When it isn't in use, a scrubber's drain hose hangs by its end from this piece on the rear cover, and an operator with one free hand must be able to take it out. The hose is 38 mm across; its end has a 42 mm shank, 30 mm long, under a 48 mm shoulder, and hangs with its axis 44 mm behind the cover's face. Two M4 threads in the cover, 18 mm apart, lie 34 mm below the shoulder, and the hose hangs 29 mm left of the point midway between them. It weighs about 10 N when full, may be tugged down with 50 N, and drips; 2,000 of this piece are needed a year.

The hose end is thicker than the hose, and that makes the catch. A 42.5 mm hole holds the shank, and a 39 mm mouth opens it to the rear. The shank can't pass the mouth, but once it is lifted clear, the hose can. No moving part is needed.

The shoulder rests on a level fork, 62 mm across. A tab is folded down 44 mm against the cover, with two 4.5 mm holes for the screws. The fork reaches to the left of the tab, where the hose hangs.

Laser-cut S235 of 2.5 mm, folded once and powder coated, is enough. A 50 N tug on the full hose makes 60 N, which at 44 mm bends the 40 mm wide fold with 2,640 / (40 × 2.5²/6) = 63 MPa. The hose hangs 26 mm left of the tab's middle, so it also twists the fold with 3 × 60 × 26 / (40 × 2.5²) = 19 MPa; together they count as 71 MPa. The tab is weakest across its screw holes, which leave 31 mm: 2,640 / (31 × 2.5²/6) = 82 MPa, still well under the steel's yield point of 235 MPa.

The part in FreeCAD (millimetres):

```python
"""Hose holder.

The origin lies on the floor under the machine's drive axle; x points to the rear, y to the right and z up.
The cover's face is at x = 545, and the hose end's shoulder rests at z = 778.
"""

import math
import FreeCAD as App
import Part
from FreeCAD import Vector

BOX_X = (430, 545)
BOX_T = 2.5
DRAIN_AT, DRAIN_Z = (589, -118), 778  # where the drain hose's end hangs
DRAIN_SHANK, DRAIN_MOUTH = 42, 39  # the holder is a fork: the end's shank sits in it, and once that is lifted, the 38 hose slips out of its mouth


def outline(corners):
    """A closed outline through corners (u, v) or (u, v, radius)."""
    points = [Vector(c[0], c[1], 0) for c in corners]
    bends = []
    for k, point in enumerate(points):
        if len(corners[k]) < 3:
            bends.append((point, None, point))
            continue
        come = (point - points[k - 1]).normalize()
        go = (points[(k + 1) % len(points)] - point).normalize()
        turn, radius = come.getAngle(go), corners[k][2]
        leg = radius * math.tan(turn / 2)
        middle = point + (go - come).normalize() * (radius * (1 / math.cos(turn / 2) - 1))
        bends.append((point - come * leg, middle, point + go * leg))
    edges = []
    for (start, middle, end), following in zip(bends, bends[1:] + bends[:1]):
        if middle is not None:
            edges.append(Part.Arc(start, middle, end).toShape())
        edges.append(Part.LineSegment(end, following[0]).toShape())
    return Part.Face(Part.Wire(edges))


def angle_section(corner, reach, rise, t):
    """The section of a sheet folded at a right angle, with an inner radius of one thickness. Corner is the outer corner."""
    (u, v), du, dv = corner, math.copysign(t, reach), math.copysign(t, rise)
    return [(u + reach, v), (u, v, 2 * t), (u, v + rise), (u + du, v + rise), (u + du, v + dv, t), (u + reach, v + dv)]


CLEAR = {3: 3.4, 4: 4.5, 5: 5.5, 6: 6.6, 8: 9, 10: 11}
HOLDER_T = BOX_T
HOLDER_Y, HOLDER_SCREWS = (-112, -72), [(y, DRAIN_Z - 34) for y in (-98, -80)]

back, (x, y), (near, far), r = BOX_X[1], DRAIN_AT, HOLDER_Y, 31
root, mouth = back + 3 * HOLDER_T, DRAIN_MOUTH / 2
fork = [(x + 22, y - r, 5), (x + 22, y - mouth, 5), (x, y - mouth), (x, y + mouth), (x + 22, y + mouth, 5), (x + 22, y + r, 5)]

section = outline(angle_section((back, DRAIN_Z), root - back, -44, HOLDER_T))
section.rotate(Vector(0, 0, 0), Vector(1, 0, 0), 90)
section.translate(Vector(0, near, 0))
bracket = section.extrude(Vector(0, far - near, 0))

profile = outline([(root, far), (root, near, 2), (x - r + 4, y - r, 14), *fork, (root + 10, far, 6)])
profile.translate(Vector(0, 0, DRAIN_Z - HOLDER_T))
plate = profile.extrude(Vector(0, 0, HOLDER_T))

holes = [Part.makeCylinder((DRAIN_SHANK + 0.5) / 2, HOLDER_T + 2, Vector(x, y, DRAIN_Z - HOLDER_T - 1))]
for screw_y, screw_z in HOLDER_SCREWS:
    holes.append(Part.makeCylinder(CLEAR[4] / 2, HOLDER_T + 2, Vector(back - 1, screw_y, screw_z), Vector(1, 0, 0)))

holder = bracket.fuse(plate).removeSplitter()
for hole in holes:
    holder = holder.cut(hole)

result = holder.removeSplitter()
Part.show(result)
```
